A rover's tilting camera head needs a cover that also carries accessories on top. All sizes are from the tilt axis on the centre line, x toward the lens, z up.

- It is fixed to a bracket with outer cheeks at y ±17.5, which has M2.5 threads at x 15.4 and 35.4, z 17.5. Within y ±7 the bracket reaches z 30.2.
- It covers a lamp at z 24.7, 10 in diameter, and a lens whose front is at x 66.3.
- An accessory rail 56 long, with a foot 15.6 wide, stands on top. It has M3 threads at x 11.2 and 31.2, reached from inside.
- The head swings from 45 degrees down to straight up between two fixed legs, whose inner faces are at y 18.6 and -19. Their tips reach 12 from the axis. With the head level, their rear edges run from x -4.3, z 11.1 to x -21.1, z -6.2.
- Load on the rail: 0.3 kg in use, 50 N from a hand.
- 2,000 a year.

The bracket's 30.2 mm sets the height: the roof's underside is at z 30.5 and its top at 32. A single sheet of 5052, 1.5 mm thick, is laser cut and bent four times by 45 degrees, which gives a roof, two shoulders and two sides without a die or a weld.

The flat of the roof is 19.5 mm wide, little more than the rail's foot. A hand's 50 N thus enters close to the bends, not in the middle of a soft panel. At the rail's middle it acts between the two pairs of M2.5 screws. At the rail's rear end it acts 22 mm behind them and would tip the hood: the rear pair then bears 50 x 42 / 20 = 105 N and the front pair holds down 55 N, which is little for M2.5 screws.

The sides lie against the bracket and reach out to y ±19, which leaves no room to pass inside the fixed legs. They therefore stop at z 14 near the axis, clear of tips that reach 12. Behind, they are cut at 45 degrees; straight up, that edge lies parallel to the legs' sloping backs.

The front runs to x 65.5, just behind the lens. Five slanted slots open each side.

CAD program (build123d, mm):

```python
"""Hood."""

import math
from build123d import *

SHEET = 1.5
CLEAR = {2: 2.4, 2.5: 2.9, 3: 3.4, 4: 4.5}
SERVO_FACE = 16
HOOD_TOP, HOOD_DROP, HOOD_X, HOOD_SCREWS = 32, 8, (-13.5, 65.5), [(15.4, 17.5), (35.4, 17.5)]
HOOD_Y = SERVO_FACE + 2 * SHEET
SHOULDER_L = HOOD_DROP * math.sqrt(2) - 4 * SHEET * math.tan(math.pi / 8)
SHOULDER = [(-9.4, 0), (65.5, 0), (65.5, 3), (61.7, 7.2), (61.7, SHOULDER_L), (-6.5, SHOULDER_L), (-9.4, 5.8)]
HOOD_SIDE = [(2.3, 14), (33, 14), (35.3, 11.7), (35.3, -8.3), (40, -13), (48, -13), (57.7, -2.8), (57.7, 16), (61.7, 20)]
LOUVRES, LOUVRE_AT, LOUVRE_PITCH, LOUVRE_RUN = 5, (39.5, 10), 3.4, 5.5
HEAD_RAIL_X = 21.2
HEAD_SLOT_PITCH = 10
HEAD_RAIL_SCREWS = (-HEAD_SLOT_PITCH, HEAD_SLOT_PITCH)
ON_BASE = (Align.CENTER, Align.CENTER, Align.MIN)


def both_edges(half):
    """A closed outline from its half on the +y side of the sketch."""
    return [*half, *((x, -y) for x, y in reversed(half) if y)]


def setback(angle, t):
    """From the outside corner of two flanges to where their bend begins."""
    return 2 * t * math.tan(math.radians(angle) / 2)


def beyond_bend(plane, edge, angle, t):
    """The bend's axis and the next flange's plane. A flange lies from z = 0 to t of its plane and is bent along y = edge, toward +z if the angle is positive."""
    axis_z = 2 * t if angle > 0 else -t
    axis = Axis(plane.from_local_coords((0, edge, axis_z)), plane.x_dir * math.copysign(1, angle))
    return axis, Plane(plane.location * Pos(0, edge, axis_z) * Rot(angle, 0, 0) * Pos(0, 0, -axis_z))


def fold(plane, edge, spans, angle, t):
    """Sheet metal feature: adds a bend over each span of x, and gives the plane of the next flange."""
    axis, flange = beyond_bend(plane, edge, angle, t)
    for x0, x1 in spans:
        section = Face(Wire.make_polygon([plane.from_local_coords((x, edge, z)) for x, z in ((x0, 0), (x1, 0), (x1, t), (x0, t))]))
        revolve(section, axis, abs(angle))
    return flange


def bore(places, d, z0, z1):
    """Feature: holes along z."""
    with Locations(*((x, y, z0) for x, y in places)):
        Cylinder(d / 2, z1 - z0, align=ON_BASE, mode=Mode.SUBTRACT)


top, short = Plane.XY.offset(HOOD_TOP - SHEET), setback(45, SHEET)
flat, side_z, (tail, front), rear = HOOD_Y - HOOD_DROP - short, HOOD_TOP - HOOD_DROP - short, HOOD_X, SHOULDER[0][0]
side_front, side_rear = SHOULDER[4][0], SHOULDER[5][0]
with BuildPart() as hood:
    with BuildSketch(top):
        Polygon(*both_edges([(front, flat), (rear, flat), (tail, flat - 4)]), align=None)
    extrude(amount=SHEET)
    shoulder = fold(top, flat, [(rear, front)], -45, SHEET)
    with BuildSketch(shoulder):
        Polygon(*SHOULDER, align=None)
    extrude(amount=SHEET)
    fold(shoulder, SHOULDER_L, [(side_rear, side_front)], -45, SHEET)
    with BuildSketch(Plane.XZ.offset(-HOOD_Y)) as cheek:
        Polygon((side_rear, side_z), *HOOD_SIDE, (side_front, side_z), align=None)
        fillet(cheek.vertices().filter_by(lambda v: v.Y < side_z - 1), 1.5)
        with Locations(*HOOD_SCREWS):
            Circle(CLEAR[2.5] / 2, mode=Mode.SUBTRACT)
        with Locations(*((LOUVRE_AT[0], LOUVRE_AT[1] - k * LOUVRE_PITCH) for k in range(LOUVRES))):
            Polygon((0, 0), (0, -LOUVRE_PITCH / 2), (LOUVRE_RUN, -LOUVRE_RUN - LOUVRE_PITCH / 2), (LOUVRE_RUN, -LOUVRE_RUN), align=None, mode=Mode.SUBTRACT)
    extrude(amount=SHEET)
    mirror(about=Plane.XZ)
    bore([(HEAD_RAIL_X + x, 0) for x in HEAD_RAIL_SCREWS], CLEAR[3], HOOD_TOP - SHEET, HOOD_TOP)

result = hood.part
```
